Design the wall that holds the shoulder servo of a desktop robot arm above its turning floor. Datum is the turning axis at the floor's top face, with x to the side, y to the rear and z up, in mm. The servo's axis lies along x at y = -44.5, z = 44.5; its ears bear from outside on the plane x = 27, output inward. The case is 40 x 20.5, with the axis 9.5 from one end, and the 4.5 ear holes are 49 x 10 apart; on the ears' bearing face a rib 1.5 wide runs 5 out from each end of the case. The servo must be able to settle a little on its axis. No hand reaches behind the ears once the arm is in. The floor has M3 holes at (19.5, -29.5) and (19.5, 17.5), a 38.5 opening round the axis, and hexagon posts 5.5 across flats at (17, -17) and (11.3, 21.2). Stall torque is 2.5 N m. Yearly quantity: 1,500.

The servo hangs ahead of the floor, so the wall must lean forward from its foot. I cut it from 2 mm 5052 sheet and fold one foot inward, to a 2 mm radius.

The servo's window is turned 42 degrees, with the long end down and to the rear. It then lies along the strip of metal between shoulder and foot. A round end of 20 mm radius surrounds the axis. The window is 41.5 x 21.2 mm, so the case can settle by the 0.25 mm each way that its ear holes leave round M4 screws.

Nobody can hold nuts behind the ears, so the four holes are tapped M4 in the sheet, nearly three turns each. At stall each end takes 2.5 / 0.049 = 51 N, sideways.

The foot is cut back round the floor's opening and notched for the front post. Its two 3.2 mm holes lie under 2 mm from the bend, where folding would pull them oval, so they are drilled afterwards.

The part in CadQuery (millimetres):

```python
"""Near cheek. Here z counts from the table, 34.5 below the floor's top face."""

from math import acos, atan2, cos, hypot, radians, sin
import cadquery as cq

SHOULDER_Y, SHOULDER_Z = -44.5, 79  # from the slewing axis and the table
T = 2
BEND_R = 2  # one thickness, the least that 5052 bears
BEND = BEND_R + T
TIE_HOLE = 3.2  # holes for the foot's M3 screws, and one for a cable tie or accessory
SERVO_L, SERVO_W, SERVO_AXIS = 40, 20.5, 9.5
SERVO_MID = SERVO_AXIS - SERVO_L / 2
EAR_PITCH = (49, 10)
SERVO_HOLES = [(SERVO_MID + i * EAR_PITCH[0] / 2, j * EAR_PITCH[1] / 2) for i in (-1, 1) for j in (-1, 1)]
SERVO_WINDOW = (SERVO_L + 1.5, SERVO_W + 0.7)
HORN_FACE = 14
SLEW_BEARING = (30, 42, 7, 0, 0)  # 6806
BASE_H = 20.5
POST_H = 3
RING_Z = BASE_H + POST_H
SLEW_Z = RING_Z + T
FLOOR_Z = SLEW_Z + SLEW_BEARING[2]
RING_BORE = 38.5
ARM_W = 26
NEAR_X = ARM_W / 2 + HORN_FACE
CHEEK_R, SERVO_TILT = 20, 42
FLOOR_FRONT = -35.5
CHEEK_KNEE, CHEEK_REAR, CHEEK_TAIL, CHEEK_HOLE = 41, 22, (13, 52), (17, 45)
FOOT_Z, FOOT_EDGE, FOOT_NOTCH = FLOOR_Z + T, 4.5, (21.5, -21.5, -12.5)  # the notch clears the front pillar
NEAR_SCREWS = [(19.5, y) for y in (-29.5, 17.5)]


def touch(centre, radius, p, way):
    """Where a tangent from the point p touches the round end about centre."""
    angle = atan2(p[1] - centre[1], p[0] - centre[0]) + way * acos(radius / hypot(p[0] - centre[0], p[1] - centre[1]))
    return centre[0] + radius * cos(angle), centre[1] + radius * sin(angle)


def servo_seat(seat):
    """Window, rib slots and M4 holes for a standard servo.

     Each strips at about 2100 N and carries 25 N: tighten to 0.8 N m, which is 1000 N."""
    window = seat.pushPoints([(SERVO_MID, 0)]).rect(*SERVO_WINDOW).extrude(-T).edges("|X").fillet(0.8)
    slots = seat.pushPoints([(SERVO_MID, 0)]).slot2D(SERVO_L + 11, 2.2).extrude(-T)
    holes = seat.pushPoints(SERVO_HOLES).circle(4 / 2).extrude(-T)
    return window.union(slots).union(holes)


face = NEAR_X
screws = NEAR_SCREWS

heel, toe, root = face - BEND, screws[0][0] - FOOT_EDGE, FOOT_Z + BEND
notch, notch_from, notch_to = FOOT_NOTCH

foot = (
    cq.Workplane("XY", origin=(0, 0, FOOT_Z))
    .polyline([(heel, FLOOR_FRONT), (toe, FLOOR_FRONT), (toe, notch_from), (notch, notch_from), (notch, notch_to), (toe, notch_to),
               (toe, CHEEK_REAR), (heel, CHEEK_REAR)])
    .close()
    .extrude(T)
    .edges("|Z").edges(">>X[1]").fillet(1.5)
)
foot = foot.cut(
    cq.Workplane("XY", origin=(0, 0, FOOT_Z))
    .circle(RING_BORE / 2)
    .pushPoints(screws).circle(TIE_HOLE / 2)
    .extrude(T)
)

slant = sin(radians(45))
bend = (
    cq.Workplane("XZ", origin=(0, CHEEK_REAR, 0))
    .moveTo(heel, FOOT_Z)
    .threePointArc((heel + BEND * slant, root - BEND * slant), (face, root))
    .lineTo(face - T, root)
    .threePointArc((heel + BEND_R * slant, root - BEND_R * slant), (heel, FOOT_Z + T))
    .close()
    .extrude(CHEEK_REAR - FLOOR_FRONT)
)

shoulder = (SHOULDER_Y, SHOULDER_Z)
cheek = (
    cq.Workplane("YZ", origin=(face, 0, 0))
    .moveTo(FLOOR_FRONT, CHEEK_KNEE)
    .lineTo(FLOOR_FRONT, root)
    .lineTo(CHEEK_REAR, root)
    .lineTo(CHEEK_REAR, CHEEK_TAIL[1] - 3)
    .tangentArcPoint((CHEEK_REAR - 3, CHEEK_TAIL[1]), relative=False)
    .lineTo(*CHEEK_TAIL)
    .lineTo(*touch(shoulder, CHEEK_R, CHEEK_TAIL, 1))
    .tangentArcPoint(touch(shoulder, CHEEK_R, (FLOOR_FRONT, CHEEK_KNEE), -1), relative=False)
    .close()
    .moveTo(*CHEEK_HOLE).circle(TIE_HOLE / 2)
    .extrude(-T)
)
cheek_seat = cq.Workplane("YZ", origin=(face, SHOULDER_Y, SHOULDER_Z)).transformed(rotate=(0, 0, 180 - SERVO_TILT))
cheek = cheek.cut(servo_seat(cheek_seat))

result = foot.union(bend).union(cheek)
```
